A 4.5 kg battery pack, 234 × 203 mm, must not rattle or slide on the metal floor of its box when the robot drives over steps. The floor is 237 × 206 mm with 12 mm corners. Measured from its centre along the length, it has a 170 × 140 mm window with 12 mm corners centred at -20 mm, an 8 mm peg at +78 mm, and a plug flange of 26 × 54 mm at +104 mm. The window gives access to a fuse below and must stay open. From +70 mm to that end the pack has a recess 60 mm wide and doesn't touch the floor. A foam pad under the lid presses the pack down, and up to 2 mm may lie under it. Thirty a year.

Rubber grips both pack and floor, and EPDM stands the damp. At 30 a year I have it cut from 1 mm sheet by laser, since a cutting die would not pay.

The outline is 230 × 200 mm with 10 mm corners, so it drops in with 3 mm or more all round. The floor's window is repeated at full size. A slot 60 mm wide runs from +70 mm out through the end and clears both peg and plug; the pack is recessed there, so no support is lost.

What remains is a frame with 30 mm sides, a 10 mm strip at the rear and a 5 mm bridge between window and slot. That bridge is floppy, so the mat is best bonded down. Its area of about 19,500 mm² spreads the pack's 44 N to only 2.3 kPa, besides the foam pad's push.

The model, in CadQuery:

```python
"""Battery mat."""

import cadquery as cq

FUSE_WINDOW, FUSE_WINDOW_X = (170, 140, 12), -20  # through mat, floor and deck, over fuse and contactor
MAT = (230, 200, 1)
PEG_X = 78
PEG_D = 8
DOCK_FLANGE = (26, 54, 3)


def make_battery_mat():
    mat = cq.Workplane("XY").rect(*MAT[:2]).extrude(MAT[2]).edges("|Z").fillet(10)
    window = (
        cq.Workplane("XY")
        .center(FUSE_WINDOW_X, 0)
        .rect(*FUSE_WINDOW[:2])
        .extrude(MAT[2])
        .edges("|Z")
        .fillet(FUSE_WINDOW[2])
    )
    notch = (  # round the peg and the plug
        cq.Workplane("XY")
        .center(PEG_X - PEG_D + MAT[0] / 4, 0)
        .rect(MAT[0] / 2, DOCK_FLANGE[1] + 6)
        .extrude(MAT[2])
        .edges("|Z")
        .fillet(6)
    )
    return mat.cut(window).cut(notch)


result = make_battery_mat()
```
